Design the terminal on the end of a drone's battery lead. The lead is 14 AWG and lies level; take its axis as zero. The terminal turns the current down through a right angle into a spring contact in a circuit board. That contact takes a 3 mm pin. Its mouth is 2.8 mm below the lead's axis, it is 5.6 mm deep, and the pin should go in by about 5 mm. The lead's bare end is soldered on at the bench. A rubber block holds the terminal above the contact, with 3.1 mm of height over the lead's axis, and the terminal must not pull through it when the board comes off. It carries 20 A continuously and 60 A for three seconds, in a closed but possibly damp drum. We use 10,000 a year.

Free-cutting brass, C360, conducts well and turns fast, and gold on nickel keeps the contact from tarnishing. The pin is 3 mm in diameter, or 7.1 mm², so 20 A is 2.8 A/mm² and the three-second peak 8.5 A/mm².

The tip is 8 mm below the lead's axis, which puts 5.2 mm of pin in the contact and leaves 0.4 mm under it. A 0.8 mm chamfer helps it find the mouth.

At the top is a head 4.8 mm across and 3.8 mm high. It gives the rubber a shoulder 0.9 mm wide to hold when the board is pulled off. A 2.1 mm hole goes straight across the head for the bare strands, with 1.35 mm of brass on either side, so the joint is no narrower for the current than the pin. The hole is open at both ends, which lets the solder be seen.

CAD program (CadQuery, mm):

```python
"""Power pin. z = 0 is the axis of the lead, whose bare end is soldered into the eye."""

import cadquery as cq

DRUM_HALF = 8.6
LUG_DROP = 26
BOARD_LEVEL = 6.5
HARNESS_Z = 2.3
BOARD_T = 1.6
PIN_D, PIN_POINT, PIN_IN = 3, 0.8, 5.2
PIN_HEAD, PIN_HEAD_HIGH, PIN_EYE = 4.8, 3.8, 2.1
ARM_Z = LUG_DROP
COVER_Z = ARM_Z - DRUM_HALF
BOARD_Z = COVER_Z + BOARD_LEVEL
POWER_TIP = BOARD_Z + BOARD_T - PIN_IN - ARM_Z - HARNESS_Z  # from the axis of the leads

r, tip = PIN_D / 2, POWER_TIP
pin = (
    cq.Workplane("XZ")
    .polyline([
        (0, tip),
        (r - PIN_POINT, tip),
        (r, tip + PIN_POINT),
        (r, -PIN_HEAD_HIGH / 2),
        (PIN_HEAD / 2, -PIN_HEAD_HIGH / 2),
        (PIN_HEAD / 2, PIN_HEAD_HIGH / 2),
        (0, PIN_HEAD_HIGH / 2),
    ])
    .close()
    .revolve(360, (0, 0, 0), (0, 1, 0))
)
eye = cq.Workplane("XZ").circle(PIN_EYE / 2).extrude(PIN_HEAD, both=True)

result = pin.cut(eye)
```
